The right-hand end of a liquid handler's X beam needs a support, 150 a year. Datum: the support's inner face, which meets the beam, for x outward; the base's front edge for y; the deck for z.

The beam's end has M6 threads at y 559.5, z 153/193/217/243, and 5 mm dowels at y 548.5, z 180.5/229.5. The deck has M5 screws from below at x 16, y 485/535/583. Accessories screw into an M6 thread in the inner face at y 488, z 104, and into four M5 threads in the rear face at x 11, z 135/160/230/255.

When the arm overruns, it hits a rubber strip on the inner face at z 241 with 1.2 kN for an instant. The beam also brings 24 N m of twist about x.

Stay between y 467, where moving parts pass, and y 610, and within x 59. The support is in plain view and within reach of hands.

The blow at the end of travel is the hard case: 1.2 kN at 241 mm gives 289 N m at the foot, about the weak axis. Flat bar of 32 x 130 mm has a section modulus of 130 × 32² / 6 = 22,200 mm³, so the stress is 13 MPa. Strength alone would allow a thinner bar. The width is there for the foot, which tips over its edge: the edge is 16 mm from the screws, and a 10 mm bar would leave 5. Three M5 screws would still see 6 kN each, close to their limit, so the beam must pass on part of the blow.

The 6061 bar is sawn, then its ends are milled to a height of 283 mm.

The beam's M6 screws enter from outside through counterbores 22 mm deep, which leave 10 mm under the heads and hide them. Two reamed holes, 9 mm deep, fit the dowels, and the dowels take the twist. The open edges are broken and the post is painted.

The part in CadQuery (millimetres):

```python
"""Post. Here x counts from the base's left edge, so the inner face lies at x 855; y and z are the brief's."""

import cadquery as cq

UP = (0, 0, 1)
RIGHT = (1, 0, 0)
FRONT = (0, -1, 0)
PITCH = {3: 0.5, 4: 0.7, 5: 0.8, 6: 1, 12: 1.5}
CORE = {3: 2.5, 4: 3.3, 5: 4.2, 6: 5, 12: 10.5}
CLEAR = {3: 3.4, 4: 4.5, 5: 5.5, 6: 6.6}
HEAD_ROOM = {3: 6, 4: 7.5, 5: 9.5, 6: 11}
EASY = 0.02


def grid(us, vs):
    return [(u, v) for u in us for v in vs]


def shifted(points, du, dv):
    return [(u + du, v + dv) for u, v in points]


def on_x(x, points):
    return [(x, y, z) for y, z in points]


def on_y(y, points):
    return [(x, y, z) for x, z in points]


def on_z(z, points):
    return [(x, y, z) for x, y in points]


RIB_Y = (47, 308, 535)
POST_X, POST_Y, POST_H, POST_REAR_HOLES = (855, 887), (469, 599), 283, grid((866,), (255, 230, 160, 135))
POST_SIDE_HOLE = (488, 104)  # for accessories
POST_R, POST_FOOT_HOLES = 1.5, grid((sum(POST_X) / 2,), (485, RIB_Y[2], 583))
BEAM_Y, BEAM_H = 542, 205
BEAM_PORTS, BEAM_DOWELS = grid((17.5,), (38, 12, -12, -52)), grid((6.5,), (-24.5, 24.5))


def hole(body, points, way, mouth, drill, drill_depth):
    """Cuts blind holes from points along way: the mouth's corners (r, z), then the drill's bore and point."""
    steps = [(0, 0), *mouth, (drill / 2, mouth[-1][1]), (drill / 2, drill_depth), (0, drill_depth + 0.3 * drill)]
    tool = cq.Workplane("XZ").polyline(steps).close().revolve(360, (0, 0, 0), (0, 1, 0)).val()
    for p in points:
        body = body.cut(tool.moved(cq.Plane(origin=p, normal=way).location))
    return body


def tap(body, points, way, m, depth):
    return hole(body, points, way, [(m / 2, 0), (m / 2, depth)], CORE[m], depth + 2 * PITCH[m])


def dowel(body, points, way, d, fit, depth):
    r, csk_r = (d + fit) / 2, (d + 0.6) / 2
    return hole(body, points, way, [(csk_r, 0), (r, csk_r - r), (r, depth)], round(d + fit - 0.2, 1), depth + 0.8)


def beam_end(points):
    return shifted(points, BEAM_Y, BEAM_H)


inner, outer = POST_X
part = (
    cq.Workplane("XY", origin=(inner, POST_Y[0], 0))
    .box(outer - inner, POST_Y[1] - POST_Y[0], POST_H, centered=False)
    .edges("|Z")
    .fillet(POST_R)
)
part = (
    part.copyWorkplane(cq.Workplane("YZ", origin=(outer, 0, 0)))
    .pushPoints(beam_end(BEAM_PORTS))
    .cboreHole(CLEAR[6], HEAD_ROOM[6], outer - inner - 10)
)
part = dowel(part, on_x(inner, beam_end(BEAM_DOWELS)), RIGHT, 5, EASY, 9)
part = tap(part, on_z(0, POST_FOOT_HOLES), UP, 5, 14.5)
part = tap(part, on_y(POST_Y[1], POST_REAR_HOLES), FRONT, 5, 10)
part = tap(part, on_x(inner, [POST_SIDE_HOLE]), RIGHT, 6, 12)

result = part
```
